The fixed body of a small motor, whose bell turns round the outside of its stator, bolts to the arm of a drone; 80,000 are needed a year. Heights run from the mounting face, and x points outward along the arm: four M3 screws enter 4 mm from below, two 16 mm apart on a line at 50 degrees to x and two 19 mm apart across it; bearings of 4 × 9 × 4 mm sit at 0 to 4 and 15.5 to 19.5 mm; the stator, bored 11.2 mm with a flat 5.35 mm from the axis on +x, stands from 7.6 to 19.5 mm, its coil ends 20 mm across and down to 5.7 mm; three leads leave toward −x, 6 mm wide and down to 3.3 mm; the 28 mm bell starts at 7.3 mm. Lift pulls the lower bearing up with 6 N, the stator reacts 0.12 N·m, and cooling air is drawn through, from two openings in the arm that start 8.5 mm from the axis toward +y and −y.

Bearings and stator must share one axis, so one tube holds both, turned in 6061-T6 with the two bearing seats cut in one chucking. The seats are 8.99 mm, a light press. Between them the bore narrows to 7.6 mm, and lift pulls the lower bearing against that shoulder.

The tube is 11.12 mm outside, which leaves 0.04 mm a side for adhesive; 0.12 N·m shears the bond by only about 0.05 MPa. A flat clocks the stator, and a 12.4 mm shoulder sets its height.

The foot, 24 mm across, widens to 28 mm, and its rim ends 0.5 mm below the bell. The dish has its floor at 4.2 mm, just above the screw tips and 1.5 mm below the coils. A milled notch, 7.6 mm wide and down to 2.4 mm, lets the leads out, and two 2.5 mm holes let air in.

CAD program (CadQuery, mm):

```python
"""Motor base."""

import math
import cadquery as cq

BELL_D, BASE_FOOT_D, BASE_CONE_H, BASE_H, BASE_FLOOR, DISH_D = 28, 24, 6, 6.8, 4.2, 23
MOUNT_CROSS, MOUNT_TURN = (16, 19), 50  # standard M3 cross, turned so that the screw heads pass the landing leg under the arm
MOUNT_HOLES = [(MOUNT_CROSS[k % 2] / 2 * math.cos(math.radians(MOUNT_TURN + 90 * k)),
                MOUNT_CROSS[k % 2] / 2 * math.sin(math.radians(MOUNT_TURN + 90 * k))) for k in range(4)]
LEAD_NOTCH_W, LEAD_NOTCH_Z, LEAD_NOTCH_R, BASE_VENT_R, BASE_VENT_D = 7.6, 2.4, 7.2, 9.2, 2.5
BEARING_D = 9
BEARING_W = 4
TUBE_D, TUBE_FLAT, TUBE_BORE, SHOULDER_D = 11.2, 5.35, 7.6, 12.4  # the flat clocks the stator to the notch for its leads
BEARING_SEAT = BEARING_D - 0.01  # a light press
SHEETS = 34
SHEET_T = 0.35
STACK_Z = 7.6
STACK_TOP = STACK_Z + SHEETS * SHEET_T
STACK_PLAY = 0.08
CAP_VENT_CORNER = 2.1
LEAD_IN = 0.3


def section(points):
    """A turned piece's half section from (diameter, height) corners."""
    return cq.Workplane("XZ").polyline([(d / 2, z) for d, z in points]).close()


tube, low, high = TUBE_D - STACK_PLAY, BEARING_W, STACK_TOP - BEARING_W
base = section([(BEARING_SEAT + 2 * LEAD_IN, 0), (BASE_FOOT_D, 0), (BELL_D, BASE_CONE_H), (BELL_D, BASE_H), (DISH_D, BASE_H), (DISH_D, BASE_FLOOR),
                (SHOULDER_D, BASE_FLOOR), (SHOULDER_D, STACK_Z), (tube, STACK_Z), (tube, STACK_TOP - LEAD_IN), (tube - 2 * LEAD_IN, STACK_TOP),
                (BEARING_SEAT + 2 * LEAD_IN, STACK_TOP), (BEARING_SEAT, STACK_TOP - LEAD_IN), (BEARING_SEAT, high), (TUBE_BORE, high),
                (TUBE_BORE, low), (BEARING_SEAT, low), (BEARING_SEAT, LEAD_IN)]).revolve(360, (0, 0, 0), (0, 1, 0))

# way out for the three leads
notch = (
    cq.Workplane("XY", origin=(-LEAD_NOTCH_R - BELL_D / 4, 0, LEAD_NOTCH_Z))
    .box(BELL_D / 2, LEAD_NOTCH_W, BASE_H, centered=(True, True, False))
    .edges("|Z")
    .fillet(CAP_VENT_CORNER)
)
flat = cq.Workplane("XY", origin=(TUBE_FLAT - STACK_PLAY / 2, 0, STACK_Z)).box(
    TUBE_D, TUBE_D, STACK_TOP, centered=(False, True, False)
)
mount_holes = cq.Workplane("XY").pushPoints(MOUNT_HOLES).circle(3 / 2).extrude(BASE_FLOOR)
vents = (
    cq.Workplane("XY")
    .pushPoints([(0, BASE_VENT_R), (0, -BASE_VENT_R)])
    .circle(BASE_VENT_D / 2)
    .extrude(BASE_FLOOR)
)

result = base.cut(notch).cut(flat).cut(mount_holes).cut(vents)
```
